- Upright between the lower and the upper rail of a small delivery vehicle's steel frame.
- Datum: top of the lower rail. The upper rail's underside is 250 above it. Both rails are 40 wide.
- Two posts, 120 apart along the rail, share a suspension bracket 40 high, centred 130 above the datum.
- In a hard stop the bracket pushes one post outward and pulls the other inward with 2.6 kN each, and pushes each along the rail with 0.75 kN.
- The finished frame is dipped in primer and meets road salt. The lower rail has a 10 mm hole under the middle of each post.
- 300 a year.

The post has to fill 250 mm between two rails and give a suspension bracket a flat face. Square tube of 40 x 40 x 2.5 in S235, sawn square at both ends, does that with no other work. At 40 wide it stands flush with both rails, so the bracket's seat lies in line with their sides.

Strength doesn't set the size. Taken as a beam held only at its ends, the post sees 2.6 kN x 130 x 120 / 250 = 162 N m, and 47 N m along the rail. Over a section modulus of 4,200 mm³ that is 50 MPa at a corner.

I put no hole in its walls. Primer enters and leaves through the 10 mm hole in the rail below, as long as the frame is turned over in the bath to let the air out, and spray finds no opening in the side.

CAD program (build123d, mm):

```python
"""Frame post."""

import math
from build123d import *

RAIL_W = 40
RAIL_H = 60
RAIL_WALL = 2.5
HIGH_H = 80
DRAIN_D = 10
LOW_Z = 150
HIGH_Z = 470
CUT = Mode.SUBTRACT


def outline(corners):
    """A sketch through corners (u, v) or (u, v, radius)."""
    with BuildSketch() as sketch:
        Polygon(*[c[:2] for c in corners], align=None)
        for u, v, *radius in corners:
            if radius and radius[0] > 0:
                fillet(sketch.vertices().sort_by_distance((u, v))[0], radius[0])
    return sketch.face()


def span(u0, u1, v0, v1, r=0):
    return [(u0, v0, r), (u1, v0, r), (u1, v1, r), (u0, v1, r)]


def about(centre, w, h, r=0):
    return span(centre[0] - w / 2, centre[0] + w / 2, centre[1] - h / 2, centre[1] + h / 2, r)


def slab(corners, w0, w1, plane=Plane.XY, mode=Mode.ADD, taper=0):
    """Extrudes an outline from w0 to w1 along the plane's normal."""
    extrude(plane.offset(w0) * outline(corners), abs(w1 - w0), dir=plane.z_dir * math.copysign(1, w1 - w0), taper=taper, mode=mode)


def rounds(centres, d, w0, w1, plane=Plane.XY, mode=Mode.ADD):
    """Extrudes circles from w0 to w1."""
    with BuildSketch(plane.offset(w0)) as sketch:
        with Locations(*centres):
            Circle(d / 2)
    extrude(sketch.sketch, w1 - w0, mode=mode)


def holes(centres, d, w0, w1, plane=Plane.XY):
    rounds(centres, d, w0, w1, plane, CUT)


def box_tube(w, h, wall, length, r=None):
    """Rectangular tube along z, about its middle."""
    r = r or wall + 1
    slab(about((0, 0), w, h, r), -length / 2, length / 2)
    slab(about((0, 0), w - 2 * wall, h - 2 * wall, r - wall), -length / 2, length / 2, mode=CUT)


LOW_TOP = LOW_Z + RAIL_H / 2
HIGH_FOOT = HIGH_Z - HIGH_H / 2
w = RAIL_W
h = RAIL_W
length = HIGH_FOOT - LOW_TOP
wall = RAIL_WALL
posts = ()
drains = ()

with BuildPart() as tube:
    box_tube(w, h, wall, length)
    for z in posts:
        holes([(0, z)], DRAIN_D, -h, h, Plane.XZ)
    for z in drains:
        holes([(0, z)], DRAIN_D, 0, h, Plane.XZ)

result = tube.part
```
